A toothed belt runs along the right cheek of a robot's forearm, and needs a cover against spatter and fingers. From the wrist axis (x forward, z up), the cheek's flat face is bounded by arcs joined by tangents: radius 30 mm about (−407, −62), 400 about (−265, 314), 45 about (0, 0), a hollow 350 about (−210, 366), and 25 about (−412, 5); twelve M4 threads are evenly spaced along a line 5.5 mm inside that edge, the first at its front end. A 40 mm pulley turns at (0, 0) and a 26 mm one at (−303, −54), standing up to 15.2 mm off the face with their screws, which itself lies 66 mm from the forearm's centre plane, and nothing may come further than 110 mm from that plane; 2,000 are needed yearly.

The arm has to slip between fixtures, so the cover should be as shallow as the pulleys allow. Its roof is 16 mm off the face inside and 20 mm outside, which puts it 86 mm from the centre plane. The pulley screws then clear it by only 0.8 mm, so the rim must be milled true to the roof.

It is a long, curved shell with a 4 mm wall, gravity die-cast in A356. The 3° draft lets it leave the mould, and the 9 mm outer edge radius slides off a clamp. The outline follows the cheek, so no step is left to catch.

Twelve screws stand in notches round the edge, each on a 4 mm thick ear. An M4 cap head there reaches 8 mm off the face, 12 mm below the roof, and so can't snag. The wall steps inward behind every notch to keep the shell closed.

The part in build123d (millimetres):

```python
"""Right belt cover. The origin lies on the forearm's centre plane, 640 mm behind the wrist axis and level with it; x points forward, y to the left and z up, so the roof faces -y."""

from dataclasses import dataclass
from functools import cache
from math import acos, atan2, copysign, cos, degrees, dist, pi, radians, sin, sqrt, tan
from build123d import *

FOREARM = 640  # from the origin forward to the wrist axis, J5
PITCH = {3: 0.5, 4: 0.7, 5: 0.8, 6: 1, 8: 1.25, 10: 1.5, 12: 1.75, 20: 1.5}  # M20 is a cable gland's fine thread
CLEAR = {3: 3.4, 4: 4.5, 5: 5.5, 6: 6.6, 8: 9, 10: 11, 16: 18}
DRILL_POINT = 140
CUT = Mode.SUBTRACT


def polar(r, angle, centre=(0, 0)):
    return centre[0] + r * cos(radians(angle)), centre[1] + r * sin(radians(angle))


def point(side, at, level):
    """A place given on the two other axes, (y, z), (x, z) or (x, y), at a level along the axis that side names."""
    k = "XYZ".index(side[-1])
    return Vector(*at[:k], level, *at[k:2])


def facing(side, at=(0, 0), level=0):
    """The plane at that place whose z looks toward side."""
    return Plane(point(side, at, level), x_dir=point(side, (1, 0), 0), z_dir=point(side, (0, 0), -1 if "-" in side else 1))


def oblong(u0, u1, v0, v1, r):
    return [(u0 + r, v0 + r, r), (u1 - r, v0 + r, r), (u1 - r, v1 - r, r), (u0 + r, v1 - r, r)]


def inset(circles, by):
    return [(u, v, r - by) for u, v, r in circles]


def arcs(circles):
    """Start, middle and end of each circle's arc, where straight lines touch its neighbours."""
    normals = [degrees(atan2(b[1] - a[1], b[0] - a[0]) - acos((a[2] - b[2]) / dist(a[:2], b[:2]))) for a, b in zip(circles, circles[1:] + circles[:1])]
    for (u, v, r), first, last in zip(circles, normals[-1:] + normals[:-1], normals):
        sweep = (last - first) % 360 if r > 0 else -((first - last) % 360)
        yield [polar(r, first + sweep * share, (u, v)) for share in (0, 0.5, 1)]


def sketch(side, circles, level):
    """The face inside an outline, looking toward side."""
    plane = facing(side, circles[0][:2], level)
    if len(circles) == 1:
        return Face(Wire.make_circle(circles[0][2], plane))
    spans = [[point(side, p, level) for p in arc] for arc in arcs(circles)]
    face = Face(Wire([edge for a, b in zip(spans, spans[1:] + spans[:1]) for edge in (Edge.make_three_point_arc(*a), Edge.make_line(a[2], b[0]))]))
    return face if face.normal_at().dot(plane.z_dir) > 0 else -face


def pad(side, circles, start, end, edge=0, draft=0, mode=Mode.ADD):
    """Extrudes an outline along an axis, with draft, and rounds its far edge."""
    side = "+-"[end < start] + side[-1]
    with BuildPart() as feature:
        extrude(sketch(side, circles, start), abs(end - start), dir=facing(side).z_dir)
        if draft:
            walls = [face for face in feature.faces() if abs(face.normal_at().dot(facing(side).z_dir)) < 0.5]
            add(feature.solid().draft(walls, facing(side, level=start), draft), mode=Mode.REPLACE)
        if edge:
            fillet(feature.faces().sort_by(Axis((0, 0, 0), facing(side).z_dir))[-1].edges(), edge)
    add(feature.part, mode=mode)


def turned(profile, side="Z", at=(0, 0), mode=Mode.ADD):
    """Revolves a profile of (radius, level) about an axis; a third number rounds that corner."""
    plane = facing(side[-1], at)
    with BuildPart() as feature:
        with BuildSketch(Plane(plane.origin, x_dir=plane.x_dir, z_dir=-plane.y_dir)) as half:
            Polygon(*[p[:2] for p in profile], align=None)
            for r, level, radius in [p for p in profile if len(p) == 3]:
                fillet(half.vertices().sort_by_distance((r, level, 0))[0], radius)
        revolve(axis=Axis(plane.origin, plane.z_dir))
    add(feature.part, mode=mode)


@dataclass
class Cut:
    """A machined feature, cut from side between the levels top and floor.
    kind: "face" and "pocket" (at is an outline, d the cutter); "bore", "spot", "drill", "ream" and "tap" (at lists the places)."""

    name: str
    kind: str
    side: str
    at: list
    d: float
    top: float
    floor: float
    lead: float = 0  # chamfer at the mouth
    hollow: float = 0  # diameter that is already open
    position: float = 0  # tolerance of a seat's place, where it centres nothing

    @property
    def depth(self):
        return abs(self.top - self.floor)

    @property
    def drilled(self):
        """Diameter and full depth of the drilled hole."""
        if self.kind == "tap":
            return round(self.d - PITCH[self.d], 1), self.depth + 2 * PITCH[self.d]
        return (round(self.d - 0.2, 1), self.depth + 1) if self.kind == "ream" else (self.d, self.depth)

    def profile(self):
        r = self.d / 2
        points = [(0, 0), (r + self.lead, 0), (r, -self.lead), (r, -self.depth)]
        if self.kind in ("bore", "spot"):
            return list(dict.fromkeys([*points, (0, -self.depth)]))
        d, depth = self.drilled
        return list(dict.fromkeys([*points, (d / 2, -self.depth), (d / 2, -depth), (0, -depth - d / 2 / tan(radians(DRILL_POINT / 2)))]))


def machine(cuts):
    for cut in cuts:
        if cut.kind in ("face", "pocket"):
            pad(cut.side, cut.at, cut.floor, cut.top, mode=CUT)
            continue
        with BuildPart() as hole:
            turned(cut.profile())
        with Locations(*[facing(cut.side, at, cut.top) for at in cut.at]):
            add(hole.part, clean=False, mode=CUT)


BELT_PITCH = 4.5
J5_BELT = (158, 16, 26)


def span(belt):
    """The centre distance at which a belt is taut."""
    length, small, large = (teeth * BELT_PITCH for teeth in belt)
    free = length - (small + large) / 2
    return (free + sqrt(free ** 2 - 2 * ((large - small) / pi) ** 2)) / 4


COVER_WALL, COVER_STOCK, COVER_EAR = 4, 1.2, 4
J5 = (FOREARM, 0)
MOTOR_Z = -54
MOTOR_PLATE_SCREWS = [(-29, 0), (37, 0)]


@dataclass(frozen=True)
class Cheek:
    way: int  # along y
    inside: float
    floor: float  # where the motor plate seats
    seat: float  # of the cover
    cover: float  # its outer face
    tip: float
    saddle: tuple
    belt: tuple

    @property
    def side(self):
        return "+Y" if self.way > 0 else "-Y"

    @property
    def outline(self):
        return [(233, -62, 30), (375, 314, 400), (*J5, self.tip), self.saddle, (228, 5, 25)]

    @property
    def motor(self):
        return FOREARM - sqrt(span(self.belt) ** 2 - MOTOR_Z ** 2), MOTOR_Z

    @cache
    def rim(self, margin):
        """Twelve evenly spaced places round the cover, at that distance inside its edge."""
        wire = sketch("+Y", inset(self.outline, 5.5), 0).outer_wire()
        first = max((k / 500 for k in range(500)), key=lambda s: wire.position_at(s).X)
        stations = [(first + k / 12) % 1 for k in range(12)]
        sense = copysign(1, wire.tangent_at(first).Z)
        spots = [wire.position_at(s) + Vector(0, sense, 0).cross(wire.tangent_at(s)) * (5.5 - margin) for s in stations]
        return [(round(p.X, 1), round(p.Z, 1)) for p in spots]

    def around_motor(self, back, front, half, r):
        x0, x1 = sorted(self.motor[0] + self.way * u for u in (back, front))
        return oblong(x0, x1, MOTOR_Z - half, MOTOR_Z + half, r)

    @property
    def cuts(self):
        return [Cut("cover seat", "pocket", self.side, inset(self.outline, -2), 20, self.seat + self.way * (3 if self.way > 0 else 10), self.seat),
                Cut("motor plate seat", "pocket", self.side, self.around_motor(-39, 47, 22, 13), 12, self.seat, self.floor),
                Cut("motor window", "pocket", self.side, self.around_motor(-23, 29, 21.5, 6.5), 12, self.floor, self.inside - self.way),
                Cut("motor plate screws", "tap", self.side, [(self.motor[0] + self.way * u, MOTOR_Z) for u, _ in MOTOR_PLATE_SCREWS], 4, self.floor, self.inside - 2 * self.way),
                Cut("cover screws", "tap", self.side, self.rim(5.5), 4, self.seat, self.seat - self.way * 9.5)]

    @property
    def cover_cuts(self):
        side = "-Y" if self.way > 0 else "+Y"
        return [Cut("rim", "face", side, inset(self.outline, -4), 80, self.seat - 2 * self.way, self.seat),
                Cut("screw holes", "drill", side, self.rim(5.5), CLEAR[4], self.seat, self.seat + self.way * (COVER_EAR + 1))]


RIGHT = Cheek(-1, -45, -52, -66, -86, 45, (430, 366, -350), J5_BELT)


@cache
def belt_cover_mould(cheek):
    rim, roof = cheek.seat - cheek.way * COVER_STOCK, cheek.cover - cheek.way * COVER_WALL
    notches = list(zip(cheek.rim(5.5), cheek.rim(-8)))
    with BuildPart() as skin:
        pad("Y", cheek.outline, rim, cheek.cover, 9, 3)
        for screw, outside in notches:
            pad("Y", [(*screw, 5.2), (*outside, 7)], cheek.cover + cheek.way, cheek.seat + cheek.way * COVER_EAR, draft=3, mode=CUT)
    with BuildPart() as room:
        pad("Y", inset(cheek.outline, COVER_WALL), rim, roof, 9 - COVER_WALL, 3)
        for screw, outside in notches:
            pad("Y", [(*screw, 8.8), (*outside, 11)], roof + cheek.way, rim - cheek.way, draft=3, mode=CUT)
    return skin.part, room.part


mould = belt_cover_mould(RIGHT)
cuts = RIGHT.cover_cuts

skin, *cores = mould
with BuildPart() as piece:
    add(skin)
    for core in cores:
        add(core, mode=CUT)
    machine(cuts)

result = piece.part
```
